A service opening 196 mm wide and 96 mm high in the rear wall of a kitchen machine needs a removable cover, 300 a year, that lets warm air out through at least 25 cm² and keeps fingers off a coupling turning more than 50 mm behind it. From the opening's centre, seen from outside, the wall has M4 nuts at 107 mm to each side and 51 mm up and down, an earth wire ends 78 mm to the left and 23 mm below, and a neighbouring panel begins 117 mm to the left. The wall runs from 68 mm below the centre to 67 mm above it, and is wiped with wet cloths.

This is a flat 304 sheet, 1.5 mm thick, laser-cut with no bends. At 230 x 122 mm it laps the opening by 17 mm at the sides and 13 mm above and below. That covers the nuts and leaves 2 mm to the neighbouring panel.

Four 4.5 mm holes take the M4 screws. A 5 mm hole takes a pressed-in stud for the earth wire; it lies inside the opening, so that stud and nut clear the wall.

Twelve upright slots, 60 x 4 mm at 12 mm pitch, give 28 cm² of outlet. ISO 13857 asks for only a few millimetres of distance behind a slot 4 mm wide, and the coupling is over 50 mm away. The row sits 18 mm right of centre, which keeps it clear of the earth stud.

CAD program (build123d, mm):

```python
"""Rear panel. With it off, the coupling behind it is in reach; only its own earth wire hangs on it.
The opening's centre is at x = -82, z = 93. The outside face lies on y = 0; seen from outside, +x points to the left and z up."""

from build123d import *

CAB_T = 1.5
CLEAR = {3: 3.4, 4: 4.5, 5: 5.5, 6: 6.6, 8: 9, 10: 11}
WINDOW_Z = 93
REAR_PANEL = (230, 122)
REAR_X = -82
REAR_SCREW = (107, 51)
PANEL_STUD_AT = (-4, 70)
REAR_VENTS = (60, 4, 12, 12)
REAR_VENTS_AT = (-100, 100)


def grid(x, y):
    return [(a * x, b * y) for a in (-1, 1) for b in (-1, 1)]


REAR_SCREWS = [(REAR_X + x, WINDOW_Z + z) for x, z in grid(*REAR_SCREW)]


def vents(length, width, count, pitch, turn=90):
    with BuildSketch(mode=Mode.PRIVATE) as row:
        with GridLocations(pitch, 0, count, 1):
            SlotOverall(length, width, rotation=turn)
    return row.sketch


with BuildPart() as panel:
    with BuildSketch(Plane.XZ):
        with Locations((REAR_X, WINDOW_Z)):
            RectangleRounded(*REAR_PANEL, 4)
        for d, points in ((CLEAR[4], REAR_SCREWS), (5, [PANEL_STUD_AT])):
            with Locations(*points):
                Circle(d / 2, mode=Mode.SUBTRACT)
        with Locations(REAR_VENTS_AT):
            add(vents(*REAR_VENTS), mode=Mode.SUBTRACT)
    extrude(amount=CAB_T)

result = panel.part
```
